A weighing cell balances the pan's load with a coil on a 10 to 1 beam. Design the beam that extends the cell block's short lever limb. Positions are from the fulcrum hinge.

- Limb: 12 mm wide, with 0.5 mm washers on both sides and 3.1 mm cross holes 12.5 and 38.5 mm behind, 6.5 mm up. The rest of the block is as wide and does not swing with it.
- Coil: hangs 90 mm behind from a 7 mm hub with an M3 thread, top at 13.5 mm up.
- Magnet lid: top level with the fulcrum, 68 to 112 mm behind.
- Counterweight: 13 mm wide, 8 mm high, with a 3.1 mm cross hole 35 mm ahead, 10.5 mm down.
- Light barrier: 4 mm gap, centred 7.25 mm right of the middle; it reads a slit 116 mm behind, 6.5 mm up.
- A fixed 3 mm pin, 57 mm behind and 6.5 mm up, must limit the link, 9 mm ahead, to 0.1 mm each way. Overload at the link: 6.4 N.
- Nothing magnetic may move with the beam.
- 3,000 a year.

The beam has to pass on both sides of a 12 mm block and join up again over the coil. One folded sheet does this: two cheeks, 13 mm apart inside, joined by a 27 mm long web above the coil. The cheeks bear on the washers and so clear the rest of the block by 0.5 mm.

Aluminium 5052-H32 is non-magnetic, light, and folds at 1.5 mm without cracking. The load is small: at the stop pin, 6.4 x 9 / 57 = 1.0 N.

The pin passes through 4.2 mm holes, leaving 0.6 mm each way. That is 0.6 x 9 / 57 = 0.09 mm at the link and 0.95 mm at the coil. The cheeks' lower edges run 2 mm above the magnet's lid, so they never touch it.

In front, the cheeks slope down to hold the counterweight between them. Only the right cheek reaches back to the light barrier; its slit is 4 x 1.5 mm. Holes through both cheeks are drilled after folding, so that they line up.

CAD program (build123d, mm):

```python
"""Lever. Two cheeks: the coil hangs from the web between their tails, and their noses reach down past the cell block's front end to the counterweight.

The fulcrum hinge lies at y = 21.5, z = 42.5, in the block's middle plane x = 0; x runs to the right, y to the rear, z up.
"""

from math import radians, tan
from build123d import *

DRAFT = 2
BLOCK_T = 12
LINK_Y = 12.5
FULCRUM_Y = 21.5
RATIO = 10
COIL_Y = FULCRUM_Y + RATIO * (FULCRUM_Y - LINK_Y)
LEVER_Z, LEVER_H, LEVER_TOP_Z, LEVER_BOLT_Y, WASHER_T, SHEET_T = 49, 9, 57.5, (34, 60), 0.5, 1.5
LEVER_X = BLOCK_T / 2 + WASHER_T + SHEET_T
STOP_Y = 78.5
STOP_PLAY = 0.6
SLIT_Y = 137.5
COUNTER_Y = (-22, -10)
COUNTER_Z = 32
COUNTER_H = 8
COUNTER_BOLT_Y = -13.5
FITTED_D = 3.1
DOWN = (0, 0, -1)
LEFT = (-1, 0, 0)
SIDES = (-1, 1)


def slope(angle):
    return tan(radians(angle))


def hole(at, along, d, depth, **more):
    return dict(at=tuple(at), along=tuple(along), d=d, depth=depth, **more)


def reamed(at, along, d, depth):
    return hole(at, along, round(d - 0.2, 1), depth, ream=d)


def drilled(holes):
    """What drill, reamer and tap take away."""
    cuts = []
    for h in holes:
        r, wide = h["d"] / 2, h.get("tap", h.get("ream", h["d"])) / 2
        length = h.get("tap_depth", h["depth"])
        tip = [(r, length), (r, h["depth"])] if "tap" in h else []
        cuts.append(Plane(h["at"], z_dir=h["along"]) * turned([(0, 0), (wide, 0), (wide, length), *tip, (0, h["depth"] + 0.6 * r)]))
    return cuts


def turned(profile):
    with BuildPart() as piece:
        with BuildSketch(Plane.XZ):
            Polygon(*profile, align=None)
        revolve(axis=Axis.Z)
    return piece.part


def pad(x, y, tip_z, root_z, draft=DRAFT, radius=0, plane=Plane.XY):
    """A drafted block that spans x and y at its tip."""
    with BuildPart() as piece:
        for z in (tip_z, root_z):
            grow = abs(z - tip_z) * slope(draft)
            with BuildSketch(plane.offset(z)) as level:
                with Locations((sum(x) / 2, sum(y) / 2)):
                    Rectangle(abs(x[1] - x[0]) + 2 * grow, abs(y[1] - y[0]) + 2 * grow)
                if radius:
                    fillet(level.vertices(), radius + grow)
        loft(ruled=True)
    return piece.part


def bend(plane, at, length, quadrant):
    """A right-angled bend in sheet, inside radius one thickness, about the point at."""
    with BuildPart() as piece:
        with BuildSketch(plane):
            with Locations(at):
                Circle(2 * SHEET_T)
                Circle(SHEET_T, mode=Mode.SUBTRACT)
                Rectangle(4, 4, align=tuple(Align.MIN if q > 0 else Align.MAX for q in quadrant), mode=Mode.INTERSECT)
        extrude(amount=length)
    return piece.part


def trough(half_width, y, z, way):
    """The web of a sheet channel with its two bends: outer face at z, legs toward way."""
    end, flat = Plane.XZ.offset(-y[1]), half_width - 2 * SHEET_T
    with BuildPart() as piece:
        add(pad((-flat, flat), y, z, z + way * SHEET_T, 0))
        add([bend(end, (s * flat, z + way * 2 * SHEET_T), y[1] - y[0], (s, -way)) for s in SIDES])
    return piece.part


def cheek(half_width, side):
    """The plane of a channel's leg, from which it is extruded one thickness toward +x."""
    return Plane.YZ.offset(half_width - SHEET_T if side > 0 else -half_width)


LEVER_BOLTS = [*[(y, LEVER_Z) for y in LEVER_BOLT_Y], (COUNTER_BOLT_Y, COUNTER_Z)]
LEVER_HOLES = [reamed((LEVER_X, STOP_Y, LEVER_Z), LEFT, 3 + 2 * STOP_PLAY, 2 * LEVER_X + 1), hole((0, COIL_Y, LEVER_TOP_Z), DOWN, FITTED_D, SHEET_T + 1),
               *[hole((LEVER_X, y, z), LEFT, FITTED_D, 2 * LEVER_X + 1) for y, z in LEVER_BOLTS]]

web, root = (COIL_Y - 13.5, COIL_Y + 13.5), LEVER_TOP_Z - 2 * SHEET_T
low, high, knee = LEVER_Z - LEVER_H / 2, LEVER_Z + LEVER_H / 2, LEVER_BOLT_Y[0] - 5
tip, foot = COUNTER_BOLT_Y - 4, COUNTER_Z - COUNTER_H / 2
nose = [(knee - 2, high), (tip, foot + COUNTER_H), (tip, foot), (COUNTER_Y[1], foot), (knee, low)]
with BuildPart() as lever:
    add(trough(LEVER_X, web, LEVER_TOP_Z, -1))
    for s, tail in ((-1, web[1] + 2), (1, SLIT_Y + 4)):
        with BuildSketch(cheek(LEVER_X, s)):
            Polygon(*nose, (tail, low), (tail, high), (web[1], high), (web[1], root), (web[0], root), (web[0], high), align=None)
            with Locations((SLIT_Y, LEVER_Z)):
                SlotOverall(4, SHEET_T, mode=Mode.SUBTRACT)
        extrude(amount=SHEET_T)
    add(drilled(LEVER_HOLES), mode=Mode.SUBTRACT)

result = lever.part
```
